Two spur gears in the arm of a couch robot's wrist stand 152 mm apart, each with 38 teeth of module 2 and 16 mm wide, and a third gear must link them so that both turn the same way at the same speed. It runs midway between them on a ball bearing, 12 × 32 × 10 mm, whose inner ring sits on a fixed pin; from the floor of the greased chamber, the bearing lies at 5 to 15 mm and the mating teeth at 2 to 18 mm, with the cover at 22 mm. The train passes 28 N m in both directions at up to 145 rpm, and the yearly need is 20.

Midway means 76 mm to each neighbour, so at module 2 this gear also has 38 teeth, and its tips are 80 mm across. Its 16 mm face matches theirs.

The tooth force is 28 / 0.038 = 740 N. The two meshes push the same way, so the bearing carries 1,480 N. Every tooth is bent one way by the driving gear and the other way by the driven one. I therefore choose 16MnCr5, hobbed, case-hardened and ground, for a hard flank over a tough core.

No torque goes to the pin, so there is no keyway. The bore is 31.98 mm and grips the bearing's 32 mm outer ring, which sits in the middle with 3 mm of gear on either side. From bore to tooth root there are 19.5 mm of solid steel, and I leave the disc plain.

The part in CadQuery (millimetres):

```python
"""Idler gear. z = 0 is its face toward the chamber's floor, 2 above that floor."""

import math
import cadquery as cq

GRIP = 0.02  # off a bore that grips a bearing or a shaft
BREAK = 0.5  # chamfer on turned edges, and on cut ones that a hand meets


def polar(radius, angle):
    return radius * math.cos(math.radians(angle)), radius * math.sin(math.radians(angle))


MODULE, BACKLASH = 2, 0.12


def gear_blank(teeth, face, bore):
    tip = MODULE * (teeth + 2) / 2
    return cq.Workplane("XY").circle(tip).circle(bore / 2).extrude(face).edges("%CIRCLE").chamfer(BREAK)


def gap_angle(module, teeth, radius, backlash):
    """Half the angle of an involute tooth gap at a radius, in degrees."""
    pressure, pitch_r = math.radians(20), module * teeth / 2
    roll = math.acos(min(1, pitch_r * math.cos(pressure) / radius))
    return math.degrees((math.pi * module / 4 + backlash / 2) / pitch_r - math.tan(pressure) + pressure + math.tan(roll) - roll)


def tooth_gap(teeth, face):
    root = MODULE * (teeth / 2 - 1.25)
    flank = [polar(r, gap_angle(MODULE, teeth, r, BACKLASH)) for r in (root + MODULE * h for h in (0.5, 1.4, 2.45))]
    foot = [(root, 0.1 * MODULE), (root + 0.12 * MODULE, 0.4 * MODULE), flank[0]]
    low_flank, low_foot = ([(x, -y) for x, y in side] for side in (flank, foot))
    return (
        cq.Workplane("XY")
        .moveTo(*foot[0])
        .threePointArc(foot[1], foot[2])
        .threePointArc(flank[1], flank[2])
        .lineTo(*low_flank[2])
        .threePointArc(low_flank[1], low_flank[0])
        .threePointArc(low_foot[1], low_foot[0])
        .close()
        .extrude(face)
    )


IDLER_BEARING_OUTSIDE = 32
TRAIN_TEETH = 38
TRAIN_FACE = 16

gap = tooth_gap(TRAIN_TEETH, TRAIN_FACE).val()
gaps = cq.Workplane("XY").polarArray(0, 0, 360, TRAIN_TEETH).eachpoint(lambda loc: gap.moved(loc))

result = gear_blank(TRAIN_TEETH, TRAIN_FACE, IDLER_BEARING_OUTSIDE - GRIP).cut(gaps)
```
